Two return springs lie in open pockets on the underside of a rope cleat's base. This piece closes them in and sits between the base and a flat deck.

Datum: the base's lower rim, midway between its two posts.

- Base plan: ends of 11.9 mm radius about (±12.5, -0.9), straight back, front hollowed to 100 mm radius.
- Posts at (±13.5, 0), each with a 6.0 mm hole, 4.3 mm deep, open to the rim. An M4 screw passes through each and clamps the stack to the deck.
- A 2.2 mm pin on each cam reaches 0.4 mm below the rim. About the left post it swings on radius 9.5 from -58° to -108°; the right mirrors it. The springs must not slip off these pins.
- It stays on without the screws, yet can be prised off for service.
- At most 2.5 mm thick; salt water and sun; 50,000 a year.

The piece has to grip the base by itself, so I mould it in UV-stabilised PA6, which gives in a press fit. Two hollow spigots, 6.1 mm across and 4 mm long, go 0.1 mm tight into the posts' holes. A 0.3 mm lead-in starts them, and their 4.3 mm bores pass the screws.

The plate is an even 1.8 mm, which helps it to stay flat. Curved grooves 0.7 mm deep take the tips of the cam pins with 0.3 mm to spare below them and leave 1.1 mm of plate. Because each tip runs below the plate's surface, the spring has no gap through which to leave the pin.

The outline follows the base and stands 0.2 mm outside it. The lower edge is rounded by 0.5 mm and the upper by 0.3 mm.

The model, in FreeCAD:

```python
"""Underplate. Its underside is at z = 0, so the base's lower rim, the brief's datum, is at z = 1.8."""

import FreeCAD as App
import Part
from FreeCAD import Vector
from math import asin, cos, degrees, radians, sin, sqrt, tan

centres = 27
screw_hole = 4.3
pivots = [(-centres / 2, 0), (centres / 2, 0)]
draft, race_draft = 1, 0.7
end_r, end_x, end_y = 11.9, 12.5, -0.9  # the round ends stand forward of the pivots
waist_r = 100  # hollow of the front; the back is straight
plate_t, plate_lip, plate_edge, seam_edge = 1.8, 0.2, 0.5, 0.3
ceiling = 5.6
seat_d = 6
spigot_l = 4
interference = 0.1
lead = 0.3
cam_foot = 8.1
drive_r = 9.5
shut_angle = -58
swing = 50
groove_h = 0.7
lug_w, lug_arc, slot_play = 2.4, 13, 0.3


def lean(height, angle=draft):
    return height * tan(radians(angle))


def face_of(*curves):
    return Part.Face(Part.Wire([curve.toShape() for curve in curves]))


def edges_at(shape, z):
    return [e for e in shape.Edges if all(abs(v.Z - z) < 1e-5 for v in e.Vertexes)]


def outline(grow=0):
    """Plan of base and underplate."""
    r, turn_in = end_r + grow, asin(end_x / (waist_r + end_r))
    foot_x, foot_y = end_x - r * sin(turn_in), end_y - r * cos(turn_in)
    waist_y = end_y - sqrt((waist_r + end_r) ** 2 - end_x**2) + waist_r - grow
    back_left, back_right = Vector(-end_x, end_y + r, 0), Vector(end_x, end_y + r, 0)
    foot_left, foot_right = Vector(-foot_x, foot_y, 0), Vector(foot_x, foot_y, 0)
    return face_of(
        Part.LineSegment(back_left, back_right),
        Part.Arc(back_right, Vector(end_x + r, end_y, 0), foot_right),
        Part.Arc(foot_right, Vector(0, waist_y, 0), foot_left),
        Part.Arc(foot_left, Vector(-end_x - r, end_y, 0), back_left),
    )


def stop_slot(grow=0):
    """Plan, about the left post, of a slot in the base above the groove. In it swings the lug that carries the left cam's pin. grow widens it all round."""
    short = degrees(slot_play / drive_r)
    start = shut_angle - short
    end = shut_angle + short - lug_arc - swing
    half_w = lug_w / 2 - lean(cam_foot - ceiling) + slot_play + grow
    inner, outer = drive_r - half_w, drive_r + half_w

    def polar(r, angle):
        return Vector(r * cos(radians(angle)), r * sin(radians(angle)), 0)

    middle = (start + end) / 2
    end_tip = polar(drive_r, end) + polar(half_w, end - 90)
    start_tip = polar(drive_r, start) + polar(half_w, start + 90)
    return face_of(
        Part.Arc(polar(outer, start), polar(outer, middle), polar(outer, end)),
        Part.Arc(polar(outer, end), end_tip, polar(inner, end)),
        Part.Arc(polar(inner, end), polar(inner, middle), polar(inner, start)),
        Part.Arc(polar(inner, start), start_tip, polar(outer, start)),
    )


def spigot(length):
    """A hollow press-fit stem with a lead-in, standing on z = 0."""
    r = (seat_d + interference) / 2
    stem = Part.makeCylinder(r, length - lead)
    tip = Part.makeCone(r, r - lead, lead, Vector(0, 0, length - lead))
    bore = Part.makeCone(screw_hole / 2, screw_hole / 2 + lean(length, race_draft), length)
    return stem.fuse(tip).cut(bore)


def pin_grooves():
    """Room in the underplate for the tips of both drive pins."""
    left = stop_slot(slot_play).extrude(Vector(0, 0, -groove_h))
    right = left.mirror(Vector(0, 0, 0), Vector(1, 0, 0))
    return [groove.translated(Vector(x, y, plate_t)) for groove, (x, y) in zip((left, right), pivots)]


plate = outline(plate_lip).extrude(Vector(0, 0, plate_t))
plate = plate.makeFillet(plate_edge, edges_at(plate, 0))
plate = plate.makeFillet(seam_edge, edges_at(plate, plate_t))
for groove in pin_grooves():
    plate = plate.cut(groove)
for x, y in pivots:
    plate = plate.cut(Part.makeCylinder(screw_hole / 2, plate_t, Vector(x, y, 0)))
for x, y in pivots:
    plate = plate.fuse(spigot(spigot_l).translated(Vector(x, y, plate_t)))

result = plate.removeSplitter()
Part.show(result)
```
